A 240 g camera drone stands on two landing skids, left and right. One design should serve both sides. 120,000 are needed a year, and owners replace broken ones.

The datum is the floor point under the craft's centre: x to the left, y aft, z up. For the left skid, the arms offer two flat pads at z 60, around (29.8, ±36.5). Each pad has a hole for a 2.2 mm thread-forming screw at (29.8, ±31.6). Each also has a round well, 4 mm across at (31.8, ±36.1), with a screw head 2.6 mm up inside.

A camera swings between the skids, within |x| 20 and |y| 25, down to 8 mm above the floor. A hard landing can put 25 N on any one leg. Surfaces are floors, grass and paving.

The pads are symmetrical fore and aft, so a skid turned round by 180° fits the other side, and one mould makes both. It is injection moulded in PP, which bends in a hard landing where a stiffer plastic may crack.

Two legs and a runner form one loop. The runner is about 4.2 mm thick and lies at x 42.5 to 46.7, well outside the camera, for a wide stance. The legs lean outward, so their bending load grows upward. Their width grows with it, from 4.4 mm above the bend to about 16 mm just below the pad.

Each leg has a lug, 6 mm wide and 3 mm thick, for its screw, and a 2.3 mm peg that enters the well and stops short of the screw head. One peg is round and locates the skid. The other is only 2.2 mm wide fore and aft, and its screw hole is slotted by ±0.3 mm, which takes up moulding scatter over the 72 mm between them. The 25 N landing is to be tested.

The part in CadQuery (millimetres):

```python
"""Skid. The left skid where it stands; the right one is the same piece, turned round."""

import math
import cadquery as cq

DRAFT = 1.5  # outer faces
RIB_DRAFT = 0.8  # ribs, bosses and holes
LEG = [
    (36.5, 60, 23.4, 36.2, 4),
    (37.8, 53, 21, 36.9, 4),
    (39.1, 46.5, 26.4, 37.6, 4),
    (40.6, 39, 30.8, 38.5, 4),
    (42.5, 28, 34, 39.8, 4),
    (44.4, 18, 36.6, 41.5, 4),
    (46.2, 9.5, 39.2, 43.6, 4.2),
    (46.4, 5.4, 41, 45.2, 4.3),
    (44.4, 2.7, 42.2, 46.4, 4.3),
    (40.5, 2.1, 42.5, 46.7, 4.2),
]
FOOT_SCREW, FOOT_W, FOOT_T = ((LEG[0][2] + LEG[0][3]) / 2, 31.6), 6, 3  # lug that screws each leg to its pad, midway between the leg's edges
FOOT_PEG = 2.3  # length of the peg beside it
FAR_PEG_W, FOOT_FLOAT = 2.2, 0.3  # one leg locates the skid; the other's peg is this narrow, and its hole slotted this far each way
BIG_CLEAR = 2.4
WELL = 4
ARM_SCREWS = [(48, 3), (93, 0)]  # screws under each arm, along and across it from the craft's centre; the well of the first takes the skid's peg


def even(rows, count, turning=slice(0, 3)):
    """Rows at even steps, on curves that pass through the given ones and never overshoot them."""
    steps = [math.dist(a[turning], b[turning]) for a, b in zip(rows, rows[1:])]
    rates = [[(v - u) / h for u, v in zip(a, b)] for a, b, h in zip(rows, rows[1:], steps)]
    slopes = [rates[0], *([2 * p * q / (p + q) if p * q > 0 else 0 for p, q in zip(a, b)] for a, b in zip(rates, rates[1:])), rates[-1]]
    out = []
    for i in range(count):
        s, k = i * sum(steps) / (count - 1), 0
        while k < len(steps) - 1 and s > steps[k]:
            s, k = s - steps[k], k + 1
        t, h = s / steps[k], steps[k]
        out.append([(1 + 2 * t) * (1 - t) ** 2 * a + t * (1 - t) ** 2 * h * p + t * t * (3 - 2 * t) * b + t * t * (t - 1) * h * q
                    for a, b, p, q in zip(rows[k], rows[k + 1], slopes[k], slopes[k + 1])])
    return out


def spaced(points, count):
    """count + 1 points at even distances along a fine polyline."""
    run = [0]
    for a, b in zip(points, points[1:]):
        run.append(run[-1] + math.dist(a, b))
    inner = []
    for k in range(1, count):
        s = run[-1] * k / count
        i = sum(r <= s for r in run) - 1
        t = (s - run[i]) / (run[i + 1] - run[i])
        inner.append(tuple(a + (b - a) * t for a, b in zip(points[i], points[i + 1])))
    return [points[0], *inner, points[-1]]


def quarter(wide, high, full):
    """A quarter of a superellipse from (wide, 0) to (0, high), leaning in by the draft. full: 2 an ellipse, 4 nearly square."""
    lean = math.tan(math.radians(DRAFT)) * abs(high)
    turns = [(math.cos(k * math.pi / 400) ** (2 / full) if k < 200 else 0, math.sin(k * math.pi / 400) ** (2 / full)) for k in range(201)]
    return [((wide - lean * s) * c, high * s) for c, s in turns]


def loop(points):
    return cq.Wire.assembleEdges([cq.Edge.makeSpline(points, periodic=True, parameters=list(range(len(points) + 1)))])


def post(x, y, tip, root, d):
    """An upright boss: d across at its tip, and wider toward its root."""
    length = tip - root
    return cq.Solid.makeCone(d / 2, d / 2 + length * math.tan(math.radians(RIB_DRAFT)), length, cq.Vector(x, y, tip), cq.Vector(0, 0, -1))


def oval(x, y, run, width, tip, root):
    """An upright peg with two round ends, one about (x, y) and the other a run further on: that wide at its tip, and wider toward its root."""
    return (
        cq.Workplane(cq.Plane((x + run / 2, y, tip), (1, 0, 0), (0, 0, -1)))
        .slot2D(run + width, width)
        .extrude(tip - root, taper=-RIB_DRAFT)
    )


def leg_rows():
    return even(LEG, 24, slice(0, 2))


def leg_section(y, z, inner, outer, thick, across):
    """An oval about the leg's middle line; across is the direction of its thickness."""
    q = spaced(quarter((outer - inner) / 2, thick / 2, 2.5), 4)
    ring = q[:-1] + [(-u, v) for u, v in q[:0:-1]] + [(-u, -v) for u, v in q[:-1]] + [(u, -v) for u, v in q[:0:-1]]
    return loop([cq.Vector((inner + outer) / 2 + u, y, z) + across * v for u, v in ring])


def leg():
    """One leg with its bend, and half of the runner."""
    rows = leg_rows()
    ways = [cq.Vector(0, a[1] - b[1], b[0] - a[0]).normalized() for a, b in zip(rows, rows[2:])]
    ways = [cq.Vector(0, 1, 0) if row[1] > 20 else way for row, way in zip(rows, [ways[0], *ways])] + [cq.Vector(0, 0, -1)]
    sections = [leg_section(*row, way) for row, way in zip(rows, ways)]
    runner = cq.Solid.extrudeLinear(sections[-1], [], cq.Vector(0, -LEG[-1][0], 0))
    return cq.Workplane(obj=cq.Solid.makeLoft(sections)).union(cq.Workplane(obj=runner))


def on_arm(corner, along, across, z=0):
    """A point of an arm, which runs out from the craft's centre at 45 degrees; across counts toward nose or tail."""
    return corner[0] * (along - across) / math.sqrt(2), corner[1] * (along + across) / math.sqrt(2), z


top, (x, y), (peg_x, peg_y, _), peg = LEG[0][1], FOOT_SCREW, on_arm((1, 1), *ARM_SCREWS[0]), WELL - 0.05
lug_end = LEG[0][0] - 1.4
lug = (
    cq.Workplane("XY", origin=(x, (y + lug_end) / 2, top))
    .slot2D(lug_end - y + FOOT_W, FOOT_W, 90)
    .extrude(-FOOT_T)
)
round_hole = cq.Workplane("XY", origin=(x, -y, top)).circle(BIG_CLEAR / 2).extrude(-FOOT_T - 1)
slotted_hole = (
    cq.Workplane("XY", origin=(x, y, top))
    .slot2D(2 * FOOT_FLOAT + BIG_CLEAR, BIG_CLEAR, 90)
    .extrude(-FOOT_T - 1)
)
skid = (
    leg()
    .union(lug)
    .mirror("XZ", union=True)
    .union(cq.Workplane(obj=post(peg_x, -peg_y, top + FOOT_PEG, top - 0.5, peg)))  # a close fit in the well of the arm's pad
    .union(oval(peg_x - (peg - FAR_PEG_W) / 2, peg_y, peg - FAR_PEG_W, FAR_PEG_W, top + FOOT_PEG, top - 0.5))  # as close across the craft, and free along it
    .cut(round_hole)
    .cut(slotted_hole)
)

result = skid
```
